Coolant spray must stay out of the control cabinet on our wet surface grinder. Design the raised edge round its door opening, against which the door's foam gasket seals.

The opening is 995 mm wide and 422 mm high, with 12 mm corner radii, in a flat front frame of 2 mm mild steel sheet. Measure outward from the frame's front face. With the door shut, its inner face stands at 20 mm. The gasket glued there is 14 mm wide and 7.5 mm thick, and its centre line runs 1 mm outside the opening's edge all round. Squeeze it by a third; that is the only load.

The door's folded rim leaves 13 mm outside the opening at the sides and top, and 11 mm below. Keep the opening itself clear: a loaded 982 x 407 mm mounting plate goes in through it, with only 5 mm to spare at two edges. We build 300 cabinets a year.

The gasket's free face lies 20 - 7.5 = 12.5 mm from the frame. A third of 7.5 mm is 2.5 mm, so the lip stands 15 mm high. At that height it also holds back water that gets past the door's rim and runs down the frame.

It is a strip of 2 mm DC01 sheet, laser cut, bent to the opening's outline and welded to the frame. Matching the frame's thickness makes that weld easy. The strip lies just outside the opening, its inner face flush with the edge, so the mounting plate loses no room. Its middle then falls on the gasket's centre line, with 6 mm of foam on each side for a door that hangs slightly off.

The bends have a 12 mm inside radius to follow the opening's corners. One strip about 2.82 m long goes all the way round, so only one joint crosses the sealing edge. Its ends meet halfway along the bottom, away from water running off the top, with a 1 mm gap for the weld to fill.

CAD program (CadQuery, mm):

```python
"""Cabinet lip."""

import cadquery as cq

SHEET = 2

CABINET_OPENING = ((20, 1015), (143, 565))
LIP_RADIUS = 12
LIP_HEIGHT = 15
LIP_ENDS = (517, 518)

(y0, y1), (z0, z1) = CABINET_OPENING
width, height = y1 - y0, z1 - z0
plane = cq.Workplane("YZ", origin=(0, (y0 + y1) / 2, (z0 + z1) / 2))

opening = plane.rect(width, height).extrude(LIP_HEIGHT).edges("|X").fillet(LIP_RADIUS)

# The open joint between the two ends of the bent strip
joint = (
    cq.Workplane("XY")
    .box(LIP_HEIGHT, LIP_ENDS[1] - LIP_ENDS[0], SHEET, centered=False)
    .translate((0, LIP_ENDS[0], z0 - SHEET))
)

result = (
    plane.rect(width + 2 * SHEET, height + 2 * SHEET)
    .extrude(LIP_HEIGHT)
    .edges("|X")
    .fillet(LIP_RADIUS + SHEET)
    .cut(opening)
    .cut(joint)
)
```
